The electronics of our camera aircraft should come out as one unit, on a tray. Positions are stations behind the nose and x from the centreline.

- Space: between frames at stations 478 and 705.
- Supports: four M3 threads, at x ±52, station 494, and x ±20, station 689.
- Way in: a roof opening 210 mm long. The tray enters rear end first, along its own plane, tilted at 35°; there the opening is about 120 mm wide.
- On top: a power board of 116 x 88 mm centred at station 542, on spacers with M3 holes 106 x 78 apart, needing air from below. Behind it, up to station 682, sit an autopilot and a 6 W radio cooled through its base.
- Below: an 80 A motor controller, lying across at station 664, M3 holes 66 apart, cooled through the tray. Its leads, up to 4.2 mm thick, come down at x ±52, station 674.

Total load is under 0.5 kg, at 3 g. 100 a year.

Two of the units shed their heat into the tray, which rules out plywood or plastic. I use 2 mm 6061 sheet, laser-cut flat and anodised. The load is only about 15 N at 3 g.

The tray is 226 mm long, which leaves half a millimetre or so at each frame. That is longer than the roof opening, so it slides in rear end first at 35° and is then laid flat. Its width of 118 mm is set by the 120 mm it must pass. The corners are rounded to 8 mm.

Under the power board a window of 86 x 64 mm lets air reach the board's underside, and leaves metal round the spacer holes. The rear stays solid, since that is where the radio and the controller give off their heat.

At station 674 each edge has a round-ended notch, 18 wide and 16 deep, so the controller's leads pass down inside the tray's outline. All holes are 3.4 mm, for M3.

CAD program (FreeCAD, mm):

```python
"""Tray. Aluminium: it is the heat sink of the radio and of the cruise controller.

y points forward from the nose, so y = -station; the underside lies on z = 0.
"""

import FreeCAD as App
import Part
from FreeCAD import Vector

RIGHT, LEFT = 1, -1
SIDES = (RIGHT, LEFT)
PLY = 4
BATTERY_HATCH, AVIONICS_HATCH = (115, 372, 266), (483, 705, 291)  # front and rear station, height of the sill
TRAY_W, TRAY_T, BRACKET_X, BRACKET_HOLE, TRAY_LEADS = 118, 2, (52, 20), 16, (52, 674)  # the front and the rear screws lie under the hatch
BOARD = (116, 88, 2)
BOARD_AT = 542
BOARD_HOLES = (106, 78)
CRUISE_ESC_AT = 664
CRUISE_ESC_HOLES = 66
JOINER_AT = 462
SLEEVE_D = 24
FRAMES = (BATTERY_HATCH[1], JOINER_AT + SLEEVE_D / 2, AVIONICS_HATCH[1])


def grid(w, h):
    return [(x * w / 2, y * h / 2) for y in (1, -1) for x in (1, -1)]


def rounded_plate(w, h, r, y):
    plate = Part.makeBox(w, h, TRAY_T, Vector(-w / 2, y - h / 2, 0))
    return plate.makeFillet(r, [e for e in plate.Edges if e.BoundBox.ZLength > TRAY_T / 2])


TRAY = (FRAMES[1] + PLY + 0.5, FRAMES[2] - 0.5)
TRAY_HOLES = [(side * x, -s) for x, s in zip(BRACKET_X, (FRAMES[1] + PLY + BRACKET_HOLE, FRAMES[2] - BRACKET_HOLE)) for side in SIDES]

part = rounded_plate(TRAY_W, TRAY[1] - TRAY[0], 8, -sum(TRAY) / 2)

holes = TRAY_HOLES + [(x, y - BOARD_AT) for x, y in grid(*BOARD_HOLES)] + [(x * CRUISE_ESC_HOLES / 2, -CRUISE_ESC_AT) for x in SIDES]
cuts = [Part.makeCylinder(1.7, TRAY_T, Vector(x, y, 0)) for x, y in holes]

cuts.append(rounded_plate(BOARD[0] - 30, BOARD[1] - 24, 10, -BOARD_AT))  # air to the board

# for leads
x, y, r = TRAY_LEADS[0], -TRAY_LEADS[1], 9
end = Part.Arc(Vector(x, y + r, 0), Vector(x - r, y, 0), Vector(x, y - r, 0)).toShape()
sides = Part.makePolygon([
    Vector(x, y - r, 0),
    Vector(TRAY_W / 2 + r, y - r, 0),
    Vector(TRAY_W / 2 + r, y + r, 0),
    Vector(x, y + r, 0),
])
slot = Part.Face(Part.Wire([end] + sides.Edges)).extrude(Vector(0, 0, TRAY_T))
cuts += [slot, slot.mirror(Vector(0, 0, 0), Vector(1, 0, 0))]

result = part.cut(cuts).removeSplitter()
Part.show(result)
```
